Power sockets leave a drone's distribution box through notches that are open at the top. Before the box is filled with liquid resin, each notch has to be shut round its socket. Later, the lid's gasket presses on the same place.

Datum is the box's rim, on the notch's centre line.
- Notch: 13.6 mm wide, down to -25.3 mm.
- Groove in the notch's sides and floor: 23 mm wide overall, 2.6 mm across, down to -28.5 mm.
- Socket: 13 mm wide and 22 mm high, centred at -14 mm, its two upper corners cut off by 2.5 mm.

The socket with its seal on it is lowered into the box from above. Resin is poured to 1 mm below the rim. The seal stays in for good, and sees water and dust from outside. 2,400 a year.

The seal has to close tightly on a hard socket and in a groove of fixed width, so it is soft EPDM. It is a flat shape, and at 2,400 a year a simple steel-rule die cuts it from sheet.

The sheet is 3 mm thick and the groove 2.6 mm, so the rubber is squeezed by 0.4 mm and holds back the resin. The lid's gasket needs a level surface at the rim, so the outline can't be as large as the groove. Squeezed rubber keeps its volume: at 23 x 28.5 mm the seal would have 1,179 mm³, and the groove round the socket has room for only 977 mm³ up to the rim. Some of the other 202 mm³ would be pressed into the notch, and the rest would stand up under the gasket.

The outline is therefore 20.5 x 27.5 mm. The seal has 904 mm³, and still reaches 3.45 mm into the groove on each side and 2.45 mm at the bottom. Its top is cut 0.25 mm below the rim, because the socket spreads the tight opening and lifts the top by about as much. The gasket bridges the slit of about 0.4 mm that is left at each side.

The opening repeats the socket's outline with its two cut corners, but is 0.25 mm smaller on every side, and 0.35 mm at the two cuts. Pushed over the socket, it is stretched and grips all round. At least 3 mm of rubber remains above the opening, so it is a closed frame that stays on the socket while both are lowered in.

The model, in OpenSCAD:

```openscad
// Socket seal.

$fn = 96;

PLATE_IN = 31;
SPACER_H = 10;
BUS_T = 2;
BUS_ZS = [SPACER_H - PLATE_IN, 2 * SPACER_H + BUS_T - PLATE_IN];
BUS_MID = (BUS_ZS[0] + BUS_T + BUS_ZS[1]) / 2;
SOCKET_W = 13;
SOCKET_H = 22;
SOCKET_KEY = 2.5;
BOX_RIM = 0;
SEAL_T = 3;
SEAL_GRIP = 0.25;
SEAL_BOTTOM = -28.5;
SOCKET_PORT = [SOCKET_W + 0.6, 23];
SEAL_ROOM = [2.5, 1];  // the seal is narrower and lower than its groove by so much, as squeezed rubber spreads

// The socket spreads the opening and lifts the top to the tray's rim, where the gasket lies on it.
module seal_blank(port) {
    w = port[1] - SEAL_ROOM[0];
    h = BOX_RIM - SEAL_BOTTOM - SEAL_ROOM[1];
    translate([-w / 2, BOX_RIM - SEAL_GRIP - h])
        square([w, h]);
}

// Two cut corners key it.
module socket_section(inset = 0) {
    x = SOCKET_W / 2 - inset;
    y = SOCKET_H / 2 - inset;
    polygon([
        [-x, -y],
        [x, -y],
        [x, y - SOCKET_KEY],
        [x - SOCKET_KEY, y],
        [-x + SOCKET_KEY, y],
        [-x, y - SOCKET_KEY]
    ]);
}

module seal() {
    linear_extrude(SEAL_T)
        difference() {
            seal_blank(SOCKET_PORT);
            translate([0, BUS_MID])
                socket_section(SEAL_GRIP);
        }
}

seal();
```
